The rotor shaft of a servo motor is also its output. Sizes in mm, z rearward from the mounting face.

- Output: plain end 19 k6, z = −40 to 0, M6 centre thread, shoulder for a pulley
- Seal lip on a diameter of 25, between z = 2 and 9
- Fixed bearing, bore 25, z = 12 to 27, with a 1.2 circlip in front of it
- Laminated core, bore 25, z = 59 to 139, with a 5 thick balance disc of the same bore at each end; all pressed on from the rear
- Floating bearing, bore 17, z = 167.5 to 179.5, pushed forward by 150 N
- Encoder: 1:10 taper, 12 at z = 187, 12 long, drawn on by a central M5 screw
- Loads: 620 N radial at z = −20, 14 N m peak, 4000 rpm
- 5,000 a year

The core, its discs, the rear bearing and the encoder all go on from the rear. The shaft therefore steps down rearward from one 31 mm collar. This collar, from z = 27 to 54, stops the front bearing on one side and the first balance disc on the other.

The nominal stress is highest at the root of the 19 mm end: 620 N × 20 mm gives 18 MPa in bending, and 14 N m gives 10 MPa in torsion. C45 bar is ample, and an R1.6 blend eases the corner.

It is turned, then ground between centres on the fits: k5 under both bearings. The seal's track is hardened, since the lip would wear a groove in soft steel. The core's seat is 25.05 mm and knurled to grip the sheets. Relief grooves 0.2 mm deep let the grinding wheel and the knurl run out. A 22 mm neck gives the rear bearing its shoulder.

The part in FreeCAD (millimetres):

```python
"""Shaft."""

from math import radians, tan
import FreeCAD as App
import Part
from FreeCAD import Vector

LEAD_IN = 0.5
TAP_DRILL = {2.5: 2.05, 3: 2.5, 4: 3.3, 5: 4.2, 6: 5}
PITCH = {2.5: 0.45, 3: 0.5, 4: 0.7, 5: 0.8, 6: 1}
DRILL_POINT = 140
FRONT_BEARING, FRONT_BEARING_Z = (25, 52, 15, 33.6), 12  # 6205: bore, outside, width, inner ring
FRONT_BEARING_END = FRONT_BEARING_Z + FRONT_BEARING[2]
CLIP_GROOVE_D = 23.9
CLIP_GROOVE_W = 1.3
STACK_Z, SHEETS, SHEET_T = 59, 160, 0.5
STACK_L = SHEETS * SHEET_T
STACK_END = STACK_Z + STACK_L
DISC_T = 5
END_D, END_L, END_CHAMFER, END_BLEND = 19.01, 40, 1.5, 1.6
JOURNAL_D = 25.01  # k5, and the seal's track, which is hardened and ground
COLLAR_D, SEAT_D, NECK_D, REAR_JOURNAL_D, STUB_D = 31, 25.05, 22, 17.01, 14  # the core's seat is knurled
TAPER_Z, TAPER_L, TAPER_D, TAPER = 187, 12, 12, 0.1  # 1:10, for the encoder
SHAFT_END = TAPER_Z + TAPER_L
RELIEF_W, RELIEF_DEPTH = 2, 0.2  # run-out for the grinding wheel and the knurl
CENTRE_D, CENTRE_THREAD = 9.6, 16
TAIL_CENTRE_D, TAIL_THREAD = 7, 12
REAR_BEARING, REAR_BEARING_Z = (17, 40, 12, 24.4), 167.5  # 6203, floating
REAR_BEARING_END = REAR_BEARING_Z + REAR_BEARING[2]


def slope(angle):
    return tan(radians(angle))


def half_section(corners):
    """The section of a round piece, from (radius, z) corners."""
    points = [Vector(r, 0, z) for r, z in corners]
    return Part.Face(Part.makePolygon(points + points[:1]))


def drill_depth(size, thread):
    return round(thread + 1.6 * PITCH[size], 1)


def drilled(d, depth):
    """The bottom corners of the half section of a blind hole that runs down from z = 0."""
    return [(d / 2, -depth), (0, -depth - d / 2 / slope(DRILL_POINT / 2))]


def tapped(size, thread):
    """A blind tapped hole that runs down from z = 0."""
    core = TAP_DRILL[size]
    section = half_section([(0, 0), (size / 2, 0), (size / 2, -thread), (core / 2, -thread), *drilled(core, drill_depth(size, thread))])
    return section.revolve(Vector(0, 0, 0), Vector(0, 0, 1), 360)


def forward(x, y, z):
    """The place of a hole or screw that is entered from the shaft end."""
    return App.Placement(Vector(x, y, z), App.Rotation(Vector(1, 0, 0), 180))


def ring(bore, d, width):
    return Part.makeCylinder(d / 2, width).cut(Part.makeCylinder(bore / 2, width))


DISC_Z, SEAT_END = STACK_Z - DISC_T, STACK_END + DISC_T + 1
CLIP_Z = FRONT_BEARING_Z - CLIP_GROOVE_W
FRONT_OUTLINE = [(END_D / 2 - END_CHAMFER, -END_L), (END_D / 2, END_CHAMFER - END_L), (END_D / 2, 0), (JOURNAL_D / 2 - LEAD_IN, 0), (JOURNAL_D / 2, 3 * LEAD_IN),
                 (JOURNAL_D / 2, FRONT_BEARING_END), (COLLAR_D / 2 - LEAD_IN, FRONT_BEARING_END), (COLLAR_D / 2, FRONT_BEARING_END + LEAD_IN)]
REAR_OUTLINE = [((TAPER_D - TAPER * TAPER_L) / 2, SHAFT_END), (TAPER_D / 2, TAPER_Z), (TAPER_D / 2, TAPER_Z - 3), (STUB_D / 2, TAPER_Z - 4), (STUB_D / 2, REAR_BEARING_END + 1),
                (REAR_JOURNAL_D / 2 - LEAD_IN, REAR_BEARING_END + 1), (REAR_JOURNAL_D / 2, REAR_BEARING_END), (REAR_JOURNAL_D / 2, REAR_BEARING_Z),
                (NECK_D / 2 - LEAD_IN, REAR_BEARING_Z), (NECK_D / 2, REAR_BEARING_Z - LEAD_IN), (NECK_D / 2, SEAT_END + 4), (SEAT_D / 2, SEAT_END), (SEAT_D / 2, DISC_Z),
                (COLLAR_D / 2 - LEAD_IN, DISC_Z), (COLLAR_D / 2, DISC_Z - LEAD_IN)]
SHAFT_GROOVES = [(CLIP_GROOVE_D, CLIP_Z, CLIP_GROOVE_W), (JOURNAL_D - 2 * RELIEF_DEPTH, FRONT_BEARING_END - RELIEF_W, RELIEF_W),
                 (SEAT_D - 2 * RELIEF_DEPTH, DISC_Z, RELIEF_W), (REAR_JOURNAL_D - 2 * RELIEF_DEPTH, REAR_BEARING_Z, RELIEF_W)]  # diameter, z, width

section = half_section([(0, -END_L), *FRONT_OUTLINE, *REAR_OUTLINE[::-1], (0, SHAFT_END)])
shaft = section.revolve(Vector(0, 0, 0), Vector(0, 0, 1), 360)
shoulder = [e for e in shaft.Edges if isinstance(e.Curve, Part.Circle)
            and abs(e.Curve.Radius - END_D / 2) < 1e-6 and abs(e.Curve.Center.z) < 1e-6]
shaft = shaft.makeFillet(END_BLEND, shoulder)

for d, z, width in SHAFT_GROOVES:
    shaft = shaft.cut(ring(d, 2 * COLLAR_D, width).translated(Vector(0, 0, z)))

for place, size, thread, mouth in ((forward(0, 0, -END_L), 6, CENTRE_THREAD, CENTRE_D),
                                   (App.Placement(Vector(0, 0, SHAFT_END), App.Rotation()), 5, TAIL_THREAD, TAIL_CENTRE_D)):
    depth = mouth / 2 / slope(30)
    centre = Part.makeCone(0, mouth / 2, depth, Vector(0, 0, -depth))
    for tool in (tapped(size, thread), centre):
        shaft = shaft.cut(tool.transformed(place.toMatrix()))

result = shaft.removeSplitter()
Part.show(result)
```
